I need the upright that joins the lifting boom's pivot to the top of its column. Two stand side by side on each machine, so 600 a year.

Take the pivot axis as datum. The column leans 15 degrees rearward. Its flat top is square to it, lies 113 mm below the axis, measured along the column, and measures 200 mm fore and aft by 100 mm across. A round pivot sleeve, 70 mm in diameter and 113.5 mm long, lies on the axis, centred on the column. Each upright must hold it; their inner faces are 26 mm from the middle. The boom turns from 18 degrees below level to 57 above, and the flat underside of its tube passes 60 mm from the axis.

The lift cylinder pushes the boom up, so the pivot pulls away from the column with up to 60 kN, shared by the pair. A 600 kg slab swung out to one side also twists the boom, and with it the pivot, by 1.8 kNm. It works outdoors.

The ear is a flat tension link, so I laser-cut it from 20 mm S355 plate and weld it to the column and the sleeve. With its inner face at 26 mm, that thickness ends at 46 mm and leaves a 4 mm ledge on the column's top for the outer weld.

The head is a 52 mm radius about the pivot, which clears the boom's underside by 8 mm at every angle. Straight flanks run from it to a foot 160 mm long, so the pull spreads over most of the column's depth.

The hole is 70.4 mm, an easy fit for the 70 mm sleeve before welding. Beside it, 104 - 70.4 = 33.6 mm of plate remains. The pull puts 30 kN on each ear. The twist of a slab swung sideways, taken over the 72 mm between the ears' middles, adds 1,800 / 0.072 = 25,000 N to one of them. At 55 kN that is 55,000 / (33.6 x 20) = 82 MPa, still low enough for a welded joint that is loaded at every lift.

The model, in OpenSCAD:

```openscad
// Column ear.

$fn = 192;

COLUMN_TOP = 125;
COLUMN_CAP_T = 12;
EAR_T = 20;

eps = 0.01;

foot = COLUMN_CAP_T - COLUMN_TOP;

module ear() {
    difference() {
        linear_extrude(EAR_T)
            hull() {
                polygon([[-80, foot], [80, foot], [0, 0]]);
                circle(r = 52);
            }
        translate([0, 0, -eps])
            cylinder(d = 70.4, h = EAR_T + 2 * eps);
    }
}

ear();
```
